- This shaft joins two belt stages that turn a robot's tool. It stands upright and hangs below its bearings.
- Heights are from the underside of the lower pulley, in mm.
- Lower pulley: 0 to 30, bore 15, belt centred at 15, pitch radius 14.3.
- Upper pulley: hub 30 to 38.5, bore 15, belt centred at 38.5, pitch radius 47.7.
- Two 6302 ball bearings (15 × 42 × 13) with a spacer between them: 38.5 to 90.5.
- Pulleys and inner rings must be held together endwise; the top is reached from above.
- The arm's floor lies 3.5 below the lower pulley.
- Peak torque 6 N·m, reversing; belt pulls 420 N below and 126 N above, on the same side, before tension. Speed 1,250 rpm.
- Both pulleys have 5 mm keyways.
- Yearly need: 400.

The load hangs 30 mm below the middle of the lower bearing. There the bending moment is 420 × 0.030 + 126 × 0.0065 = 13.4 N·m, or 40 MPa on a 15 mm shaft. Belt tension adds to that and the load reverses, so I use 42CrMo4, turned from bar.

Only 3.5 mm is free below the lower pulley. A head 19 mm across and 2 mm thick supports the stack there and leaves 1.5 mm to the floor. Everything else slides on from the top over one plain diameter.

The shaft is 90 mm long above its head, 0.5 mm shorter than the stack. A washer under an M6 screw in the top end therefore presses on the bearing's inner ring and clamps pulleys, rings and spacer together.

One keyway, 5 mm wide and 36 mm long, runs from 2 to 38 mm. A single key serves both pulleys and keeps them in step.

The model, in build123d:

```python
"""Countershaft."""

from functools import cache
from build123d import *

WIDE_BELT_W = 25
ROLL_BELT_Z = 490.5
COUNTER_BEARING = (15, 42, 13)
COUNTER_BEARING_Z = 514
COUNTER_SPAN = 52
COUNTER_D = COUNTER_BEARING[0]
THREAD = {3: 0.5, 4: 0.7, 5: 0.8, 6: 1, 8: 1.25, 10: 1.5, 14: 2}  # pitches
DEPTH = {4: 8, 5: 11, 6: 12, 8: 16}  # of blind threads
UP = (Align.CENTER, Align.CENTER, Align.MIN)


def section(points):
    """A half section (radius, z) to revolve about z."""
    with BuildSketch(Plane.XZ) as half:
        with BuildLine():
            Polyline(points, close=True)
        make_face()
    return half.sketch


def turned(points):
    revolve(section(points), axis=Axis.Z)


def post(at, r, z0, z1, mode=Mode.ADD, lean=0):
    """An upright cylinder; with lean, a cast boss that narrows toward z1."""
    with Locations(Location((*at, z0), (0 if z1 > z0 else 180, 0, 0))):
        if lean:
            Cone(r, r - lean * abs(z1 - z0), abs(z1 - z0), align=UP, mode=mode)
        else:
            Cylinder(r, abs(z1 - z0), align=UP, mode=mode)


def bore(at, d, z0, z1):
    post(at, d / 2, z0, z1, Mode.SUBTRACT)


def tapped(at, m, z, way, depth=0):
    """A blind thread that runs from z the given way, drilled three pitches deeper."""
    end = z + way * (depth or DEPTH[m])
    bore(at, m, z, end)
    bore(at, m - THREAD[m], z, end + way * 3 * THREAD[m])


def key_rise(w):
    return 2 if w == 5 else 2.5


def key_seat(d, z, length, w=5, mode=Mode.SUBTRACT):
    """A round-ended key along a shaft, toward +x: its seat, or the key itself."""
    with BuildSketch(Plane.YZ.offset(d / 2 + key_rise(w) - w)) as outline:
        with Locations((0, z)):
            SlotOverall(length, w, rotation=90)
    extrude(outline.sketch, amount=w, mode=mode)


COUNTER_LOW = ROLL_BELT_Z - WIDE_BELT_W / 2 - 2.5  # the shaft's head, on which its pulleys and bearings are clamped
COUNTER_L = COUNTER_BEARING_Z + COUNTER_SPAN - COUNTER_LOW - 0.5
COUNTER_KEY = (20, 36)  # middle, length
COUNTER_PROFILE = [(9.5, -2), (9.5, 0), (COUNTER_D / 2, 0), (COUNTER_D / 2, COUNTER_L - 0.8), (COUNTER_D / 2 - 0.8, COUNTER_L)]


@cache
def make_countershaft():
    with BuildPart() as shaft:
        turned([(0, -2), *COUNTER_PROFILE, (0, COUNTER_L)])
        key_seat(COUNTER_D, *COUNTER_KEY)
        tapped((0, 0), 6, COUNTER_L, -1)
    return shaft.part


result = make_countershaft()
```
